- Sits between the gear and the motor of a robot joint, centres one to the other and holds the motor's front bearing.
- Datum: the motor-side face of the gear's fixed ring, z = 0. The ring is Ø84.99, with 16 clearance holes for M4 on a 75 mm circle, first at 11.25°. Threads lie behind it.
- Bearing 35 x 44 x 5 mm, from z = 1.6 to 6.6.
- The motor case, Ø85.97 with a 76 mm bore, stands at z = 6.6. Four M3 screws come through it on an 81 mm circle, first at 45°.
- A Ø37.4 hub turns on the axis below the bearing. The gear's cam, Ø60.3, turns with it, 0.3 mm below z = 0.
- Everything must pass a Ø90 bore.
- The gear's grease must not leak out at the ring face.
- Motor reaction 5.4 N m at peak. The gear ring's clamp load passes through the plate.
- 1,500 a year.

The plate has to line up three round things, so I turn it from 6061-T6 bar and drill it.

It is 6.6 mm thick: 5 mm for the bearing and a 1.6 mm lip beneath it, open to Ø41.6 for the turning hub. The bearing seat is Ø44.03, for a bonded fit.

Rims 3 mm high reach over both neighbours, Ø85 over the gear ring and Ø86 over the motor case. They bring the outside to Ø89, which still passes the Ø90 bore.

Sixteen M4 screws run through the plate and the gear ring into the threads behind, so one set of screws clamps both. The motor case stands partly over their heads. I sink them 4.1 mm, which puts the heads 0.1 mm below the face and leaves 2.5 mm under them, or 1.75 mm where the seal groove runs. Four M3 threads between them hold the case. An O-ring groove of 68 mm mean diameter, inside the screw circle, keeps the grease in.

The part in CadQuery (millimetres):

```python
"""Large adapter plate."""

import cadquery as cq

FIT = 0.03  # clearance of the bonded bearing, added to its seat
LEAD_IN = 0.4
CLEAR = {3: 3.4, 4: 4.3}
HEAD = {3: 5.5, 4: 7}

register = 3
# Strain wave set
spline_d = 85
spline_m, spline_count, spline_pcd, spline_start = 4, 16, 75, 11.25
groove_d, groove_width, groove_cord = 68, 1.5, 1  # on both faces of the circular spline
groove_depth = 0.75 * groove_cord  # The cord is squeezed by a quarter.
# Motor, its shaft and case
front_d, front_width = 44, 5
adapter_d, adapter_t = 89, 6.6
case_d = 86
case_m, case_count, case_pcd, case_start = 3, 4, 81, 45

lip, t = adapter_t - front_width, adapter_t
lip_r, seat_r = (front_d - 2.4) / 2, (front_d + FIT) / 2
spline_r, adapter_r, case_r = spline_d / 2, adapter_d / 2, case_d / 2
rim_z = t + register

# Half section about z, with its broken corners
plate = (
    cq.Workplane("XZ")
    .polyline([
        (lip_r, 0),
        (spline_r, 0),
        (spline_r, -register + 0.3), (spline_r + 0.3, -register),
        (adapter_r, -register),
        (adapter_r, rim_z - LEAD_IN), (adapter_r - LEAD_IN, rim_z),
        (case_r + 0.3, rim_z), (case_r, rim_z - 0.3),
        (case_r, t),
        (seat_r + LEAD_IN, t), (seat_r, t - LEAD_IN),
        (seat_r, lip),
        (lip_r, lip),
    ])
    .close()
    .revolve(360, (0, 0), (0, 1))
)

# O-ring groove in the face on the circular spline
groove = (
    cq.Workplane("XY")
    .circle((groove_d + groove_width) / 2)
    .circle((groove_d - groove_width) / 2)
    .extrude(groove_depth)
)
plate = plate.cut(groove)

# Screw holes, down from the motor's side
face = cq.Workplane("XY", origin=(0, 0, t))
plate = (
    plate.copyWorkplane(face)
    .polarArray(spline_pcd / 2, spline_start, 360, spline_count)
    .cboreHole(CLEAR[spline_m], HEAD[spline_m] + 0.5, spline_m + 0.1)
    .copyWorkplane(face)
    .polarArray(case_pcd / 2, case_start, 360, case_count)
    .hole(case_m)
)

result = plate
```
